- Lifts one corner of a racing quadcopter; turns anticlockwise seen from above.
- Wanted: at least 15 N at rest from a motor that gives 0.25 N m at 15,500 rpm, and useful pull in fast flight at up to 20,000 rpm.
- The next rotor's axis is 194.5 mm away, with a propeller of the same size.
- Seat: a flat metal face 12 mm across with 24 sharp radial grooves, on a 4.96 mm shaft. The motor's top, 22.6 mm across, lies 0.2 mm below the seat.
- Above: an M5 nut with an 11.6 mm flange. The shaft allows a hub about 7 mm high.
- It must run smoothly without being balanced one by one, and survive brushes with grass.
- 600 a year, and pilots will buy spares.

Neighbours 194.5 mm apart allow a 7-inch disc with 17 mm between tips. I use three blades. From radius 48 mm outward they hold a pitch of 5.6 inches, which gives 25° there and 14.5° at the tip. Further in, the angle stays at 28° or less.

Polycarbonate is tough enough for grass, and moulding repeats the blades closely enough for balance. The mould shapes the section: flat underneath, with a small land along each edge where the halves part, and a trailing edge of 0.8 mm over most of the blade so that it fills.

At 20,000 rpm the tips move at 186 m/s, so the root matters. The blade thickens and flares into the hub; I estimate 30 MPa there, to be tested along with the thrust.

The hub is 14.4 mm across and 7.2 mm high, wider than both seat and flange. Six blind pockets from below thin its thick wall. The bore is reamed to 5 mm after moulding, as it sets the running centre.

The model, in FreeCAD:

```python
"""Propeller CCW."""

import math
import FreeCAD as App
import Part
from FreeCAD import Vector

SHAFT_D = 5
BLADES, HUB_D, HUB_H, HUB_DRAFT, HUB_EDGE_R = 3, 14.4, 7.2, 0.6, 0.4
HUB_BORE = SHAFT_D  # reamed
HUB_POCKET_D, HUB_POCKET_R, HUB_POCKET_DEPTH = 2, 4.8, 5
BLADE = [  # radius, leading and trailing edge, height of the chord's middle, angle, land at the nose and at the tail, rise of the back
    (3.5, 5.4, -5.4, 3.1, 18, 2.0, 2.0, 1.9),
    (7, 5.8, -5.7, 3.1, 20, 1.6, 1.6, 2.0),
    (10, 6.6, -6.2, 3.2, 23, 0.9, 1.1, 2.1),
    (15, 7.7, -7.0, 3.35, 26, 0.5, 0.8, 1.85),
    (22, 8.6, -7.9, 3.5, 28, 0.4, 0.8, 1.6),
    (34, 8.9, -8.8, 3.5, 28, 0.4, 0.8, 1.3),
    (48, 8.8, -8.9, 3.5, 25, 0.45, 0.8, 1.05),
    (62, 7.8, -7.7, 3.6, 20, 0.5, 0.8, 0.85),
    (72, 6.5, -6.4, 3.8, 17.5, 0.55, 0.8, 0.75),
    (80, 4.2, -5.5, 3.9, 16, 0.6, 0.8, 0.65),
    (85, 1.4, -5.3, 4.0, 15, 0.65, 0.8, 0.55),
    (88.7, -2.6, -5.2, 3.9, 14.5, 0.7, 0.8, 0.5),
]


def blade_chord(radius, lead_y, trail_y, height, angle, *_):
    """The leading and the trailing end of a section's chord."""
    lift = (lead_y - trail_y) / 2 * math.tan(math.radians(angle))
    return Vector(radius, lead_y, height + lift), Vector(radius, trail_y, height - lift)


def blade_section(row):
    """A flat-bottomed aerofoil, with a land at each edge for the mould's parting."""
    (lead, trail), (*_, nose, tail, rise) = blade_chord(*row), row
    nose_top, nose_foot, tail_top, tail_foot = (end + Vector(0, 0, side * land / 2) for end, land in ((lead, nose), (trail, tail)) for side in (1, -1))
    stations = (0, 0.05, 0.15, 0.33, 0.55, 0.8, 1)
    back = [nose_top + (tail_top - nose_top) * u + Vector(0, 0, rise * 1.87 * math.sqrt(u) * (1 - u * u)) for u in stations]
    curve = Part.BSplineCurve()
    curve.interpolate(Points=back, Parameters=[math.sqrt(u) for u in stations])
    lands = Part.makePolygon([tail_top, tail_foot, nose_foot, nose_top])
    return Part.Wire([curve.toShape()] + lands.Edges)


hand = 1
origin, axis = Vector(0, 0, 0), Vector(0, 0, 1)

blade = Part.makeLoft([blade_section(row) for row in BLADE], True, False, False, 8)  # solid, smooth, open, degree up to 8
slope = math.tan(math.radians(HUB_DRAFT))

prop = Part.makeCone(HUB_D / 2, HUB_D / 2 - HUB_H * slope, HUB_H)
prop = prop.makeFillet(HUB_EDGE_R, [e for e in prop.Edges if e.CenterOfMass.z > HUB_H - 0.01])
prop = prop.multiFuse([blade.rotated(origin, axis, i * 360 / BLADES) for i in range(BLADES)]).removeSplitter()

pocket = Part.makeCone(HUB_POCKET_D / 2, HUB_POCKET_D / 2 - HUB_POCKET_DEPTH * slope, HUB_POCKET_DEPTH, Vector(HUB_POCKET_R, 0, 0))
for i in range(2 * BLADES):
    prop = prop.cut(pocket.rotated(origin, axis, (90 + i * 180) / BLADES))
prop = prop.cut(Part.makeCylinder(HUB_BORE / 2, HUB_H)).removeSplitter()
if hand < 0:
    prop = prop.mirror(origin, Vector(0, 1, 0))

result = prop
Part.show(result)
```
